A tilting camera hangs between two arms; one houses the tilt gears, the other the camera's lead. Design the arm, 300 a year, with cost in mind. Datum: tilt axis and the fork's middle plane, x outward, y rearward.

The base meets it at x 26, y 52.5 to 101: M3 screws at y 63.5 and 88.5, z ±8.5; dowels at y 61.5 and 90.5. The camera is 31.5 in half width, but only 27.5 within radius 16 and under 27 beyond radius 44; it sweeps 51.2. Its trunnion runs in a 10 × 19 × 5 bearing at x 35 to 40 and seals with two 14 × 1.78 X-rings on a 14 mm land, from x 28.3.

Gears stand beyond x 40 on 3 mm pins at y 27.2 and 54.4. The 16 mm motor's face is at x 33, y 76. Wires enter at y 77, z 12.5, with plugs 5.7 across. A 1.5 mm lead circles the trunnion at radius 12.5. A screwed cover closes the face at x 40. Sewage outside, gas inside.

One piece, turned over for the other side, carries both the gear seats and the lead's groove. That halves the number of set-ups to prepare. It is milled from aluminium 6061-T6 and nickel-plated; all gear centres are bored in one clamping, which keeps the meshes true.

The arm is 125 long, 48 high and 14 thick at the base. Beside the camera it steps to x 29 inside radius 52.5 and to x 32 inside 44.5, leaving 0.5 next to the camera's side and 8 mm of arm. That is too thin for bearing and seals, so a boss 24 across reaches in to x 28 and gives 12 mm for two ring grooves and the bearing.

At the motor, recesses from both faces leave a 3 mm wall, which the motor's screws clamp. The lead's groove is 1.5 wide but 1.3 deep, so a clamp can press the lead. A 6.2 hole brings the wires in from the base.

The model, in CadQuery:

```python
"""Fork arm. One arm serves both sides, turned over.

The origin is the brief's, but the axes are named otherwise: z points outward (the brief's x), x rearward (its y), and y is its z.
"""

import math
import cadquery as cq

PLAY = 0.04  # running and sliding fits, here added to the hole
SNUG = 0.015  # holes for bought pins and bearings that only friction holds are this much under size
SEAL_GAP = 0.2  # a turning shaft clears the bore that holds its seals
POINT = 140  # point angle of the carbide drills
PITCH = {2: 0.4, 2.5: 0.45, 3: 0.5, 4: 0.7, 5: 0.8, 6: 1}
CLEAR = {2: 2.2, 2.5: 2.9, 3: 3.4, 5: 5.5}
SUNK = {2: 4.6, 2.5: 5.7, 3: 6.8}  # countersinks for ISO 10642 heads
X_GROOVE = 2.2
X_DEPTH = 1.5
BEARINGS = {"6800": (10, 19, 5), "6801": (12, 21, 5), "6901": (12, 24, 6), "6805": (25, 37, 7), "7200": (10, 30, 9)}
DISC_Y = 27
FINE_M = 0.8
PINION_Z = 20
TILT_Z = 34
BRACKET_T = 3
CLUTCH_COLLAR = 7.5
TILT_Y = -74
BASE_HALF = 26
THROAT = 52.5
BASE_END = DISC_Y - TILT_Y
FORK_R, FORK_IN, FORK_STEP, FORK_STEP_R, FORK_OUT = 24, 32, 29, 44.5, 40
FACET_ANGLE, FACET_DEPTH = 22, 1.2  # flats on the arms' noses
SEAL_BOSS_D, SEAL_BOSS_X, TILT_SEALS = 24, 28, (29.95, 33)
TILT_IDLERS = [k * FINE_M * TILT_Z for k in (1, 2)]
TILT_MOTOR_Y = TILT_IDLERS[1] + FINE_M * (TILT_Z + PINION_Z) / 2
TILT_MOTOR_X = FORK_OUT + 0.5 - CLUTCH_COLLAR
FORK_SCREWS = [(TILT_MOTOR_Y + y, z) for y in (-12.5, 12.5) for z in (-8.5, 8.5)]
FORK_DOWELS = [(TILT_MOTOR_Y + y, 0) for y in (-14.5, 14.5)]
FORK_SCREW_X, WIRE_Z, WIRE_D = 35, 12.5, 6.2  # the camera lead's plugs, 5.7 across corners, pass one behind the other
LEAD_D = 1.5
LEAD_GROOVE = 1.3
LEAD_GROOVE_END = 32
CLAMP_Y = 18.5
CLAMP_SCREW = 6.5
SHELL_ROOM = 15.5
SHELL_SCREW_R = 20
SHELL_SCREWS = [(-SHELL_SCREW_R, 0)] + [(y, z) for y in (0, 31, 62, 93) for z in (-SHELL_SCREW_R, SHELL_SCREW_R)]
TRUNNION_LAND = 14


class Motor:
    """Catalogue sizes of a planetary gear motor."""

    def __init__(self, d, boss, pcd, holes):
        self.d = d
        self.boss = boss
        self.pcd = pcd
        self.holes = holes


HEAD_MOTOR = Motor(d=16, boss=7, pcd=12, holes=2)
UP = (0, 0, 1)
DOWN = (0, 0, -1)


def polar(r, angle):
    return r * math.cos(math.radians(angle)), r * math.sin(math.radians(angle))


def circle_of(r, count, first=0):
    return [polar(r, first + 360 * k / count) for k in range(count)]


def at_height(points, z):
    return [(x, y, z) for x, y in points]


def motor_screws(motor):
    return circle_of(motor.pcd / 2, motor.holes, 45 if motor.holes == 4 else 0)


class Holes:
    """Equal holes. kind: drill, flat (flat floor), ream, seat (bored H7), tap, or chamfer (a mouth only); out: the way their mouths face."""

    def __init__(self, name, kind, d, depth, spots, out=UP, through=False, mouth=0):
        self.name = name
        self.kind = kind
        self.d = d
        self.depth = depth
        self.spots = spots
        self.out = out
        self.through = through
        self.mouth = mouth

    @property
    def pitch(self):
        return PITCH[self.d]

    @property
    def drill(self):
        if self.kind == "tap":
            return round(self.d - self.pitch, 2)
        return round(self.d - 0.2, 1) if self.kind == "ream" else self.d

    @property
    def drilled(self):
        """Depth of the drill's full diameter."""
        if self.through or self.kind not in ("tap", "ream"):
            return self.depth
        return self.depth + (2 * self.pitch if self.kind == "tap" else 0.7)


def sunk(name, size, depth, spots, out=UP):
    return Holes(name, "drill", CLEAR[size], depth, spots, out, True, SUNK[size])


def hole_shape(h):
    r, core = h.d / 2, h.drill / 2
    corners = [(0, 0), (h.mouth / 2, 0), (r, r - h.mouth / 2)] if h.mouth else [(0, 0), (r, 0)]
    if h.through or h.kind in ("flat", "seat"):
        corners += [(r, -h.depth), (0, -h.depth)]
    else:
        corners += [(r, -h.depth), (core, -h.depth)] if core < r else []
        corners += [(core, -h.drilled), (0, -h.drilled - core / math.tan(math.radians(POINT / 2)))]
    return cq.Workplane("XZ").polyline(corners).close().revolve(360, (0, 0, 0), (0, 1, 0))


def drill(body, table):
    """Cuts the holes of a table out of a piece."""
    for h in table:
        shape = hole_shape(h).val()
        for spot in h.spots:
            place = cq.Location(cq.Plane(origin=spot, xDir=(1, 0, 0), normal=h.out))
            body = body.cut(cq.Workplane(obj=shape.moved(place)))
    return body


MOTOR_WALL = TILT_MOTOR_X + BRACKET_T
CLAMP_SCREWS = [(CLAMP_Y, s * CLAMP_SCREW) for s in (1, -1)]
FORK_HOLES = [
    Holes("seal bore", "seat", TRUNNION_LAND + SEAL_GAP, FORK_OUT - SEAL_BOSS_X, [(0, 0, FORK_OUT)], through=True),
    Holes("seal bore's lead-in", "chamfer", TRUNNION_LAND + SEAL_GAP, 1, [(0, 0, SEAL_BOSS_X)], DOWN, True, TRUNNION_LAND + SEAL_GAP + 0.6),
    Holes("bearing seat", "seat", BEARINGS["6800"][1] - SNUG, BEARINGS["6800"][2], [(0, 0, FORK_OUT)], mouth=19.8),
    Holes("clutch room", "flat", 19, FORK_OUT - MOTOR_WALL, [(TILT_MOTOR_Y, 0, FORK_OUT)]),
    Holes("motor pilot", "ream", HEAD_MOTOR.boss + PLAY, BRACKET_T, [(TILT_MOTOR_Y, 0, MOTOR_WALL)], through=True),
    sunk("motor screws", 2, BRACKET_T, [(TILT_MOTOR_Y + y, z, MOTOR_WALL) for y, z in motor_screws(HEAD_MOTOR)]),
    Holes("idler pins", "ream", 3 - SNUG, 3.5, [(y, 0, FORK_OUT) for y in TILT_IDLERS]),
    Holes("screws", "drill", CLEAR[3], FORK_OUT - BASE_HALF, at_height(FORK_SCREWS, FORK_OUT), through=True),
    Holes("screw heads", "flat", 6, FORK_OUT - FORK_SCREW_X, at_height(FORK_SCREWS, FORK_OUT)),
    Holes("wire way", "drill", WIRE_D, FORK_OUT - BASE_HALF, [(TILT_MOTOR_Y + 1, WIRE_Z, FORK_OUT)], through=True),
    Holes("cover and clamp screws", "tap", 2, 5.1, at_height(SHELL_SCREWS + CLAMP_SCREWS, FORK_OUT)),
    Holes("motor recess", "flat", HEAD_MOTOR.d + 1, TILT_MOTOR_X - BASE_HALF, [(TILT_MOTOR_Y, 0, BASE_HALF)], DOWN),
    Holes("dowels", "ream", 3 + PLAY, 4.3, at_height(FORK_DOWELS, BASE_HALF), DOWN),
]
WIRE_NOTCH = 5  # opens the wire way into the clutch room
CHANNEL = (TILT_IDLERS[1] - 4, TILT_MOTOR_Y + 4, 6.5, SHELL_ROOM + 0.3, 2)  # for the index switch and wires: from, to, low, high, depth
SEAL_GROOVE_D = TRUNNION_LAND + 2 * X_DEPTH


def fork_outline():
    return (
        cq.Workplane("XY", origin=(0, 0, BASE_HALF))
        .moveTo(0, -FORK_R)
        .lineTo(BASE_END, -FORK_R)
        .lineTo(BASE_END, FORK_R)
        .lineTo(0, FORK_R)
        .threePointArc((-FORK_R, 0), (0, -FORK_R))
        .close()
    )


def nose_facet(angle):
    return (
        cq.Workplane("XY")
        .box(FORK_R, FORK_R, 2 * FORK_OUT, centered=(False, True, False))
        .translate((FORK_R - FACET_DEPTH, 0, 0))
        .rotate((0, 0, 0), (0, 0, 1), angle)
    )


def wire_channel():
    return (
        cq.Workplane("XY")
        .box(CHANNEL[1] - CHANNEL[0], CHANNEL[3] - CHANNEL[2], CHANNEL[4], centered=False)
        .edges("|Z")
        .fillet(2.2)
        .translate((CHANNEL[0], CHANNEL[2], FORK_OUT - CHANNEL[4]))
    )


def groove_for_lead():
    """From the wire channel round the trunnion, and back along the other side."""
    r = LEAD_D / 2
    start, outer, inner = CHANNEL[0] + 2, WIRE_Z + r, WIRE_Z - r
    return (
        cq.Workplane("XY", origin=(0, 0, FORK_OUT))
        .moveTo(start, outer)
        .lineTo(0, outer)
        .threePointArc((-outer, 0), (0, -outer))
        .lineTo(LEAD_GROOVE_END, -outer)
        .threePointArc((LEAD_GROOVE_END + r, -WIRE_Z), (LEAD_GROOVE_END, -inner))
        .lineTo(0, -inner)
        .threePointArc((-inner, 0), (0, inner))
        .lineTo(start, inner)
        .threePointArc((start + r, WIRE_Z), (start, outer))
        .close()
        .extrude(-LEAD_GROOVE)
    )


arm = fork_outline().extrude(FORK_OUT - BASE_HALF)
for angle in (180 - FACET_ANGLE, 180 + FACET_ANGLE):
    arm = arm.cut(nose_facet(angle))
arm = (
    arm
    .cut(cq.Workplane("XY").circle(THROAT).extrude(FORK_STEP))
    .cut(cq.Workplane("XY").circle(FORK_STEP_R).extrude(FORK_IN))
    .union(cq.Workplane("XY", origin=(0, 0, SEAL_BOSS_X)).circle(SEAL_BOSS_D / 2).extrude(FORK_IN - SEAL_BOSS_X))
)
for x in TILT_SEALS:
    arm = arm.cut(cq.Workplane("XY", origin=(0, 0, x - X_GROOVE / 2)).circle(SEAL_GROOVE_D / 2).extrude(X_GROOVE))
wire_notch = (
    cq.Workplane("XY", origin=(TILT_MOTOR_Y + 1, WIRE_Z / 2, MOTOR_WALL))
    .slot2D(WIRE_Z + WIRE_NOTCH, WIRE_NOTCH, 90)
    .extrude(FORK_OUT)
)
arm = arm.cut(wire_channel()).cut(wire_notch).cut(groove_for_lead())
arm = drill(arm, FORK_HOLES)

result = arm
```
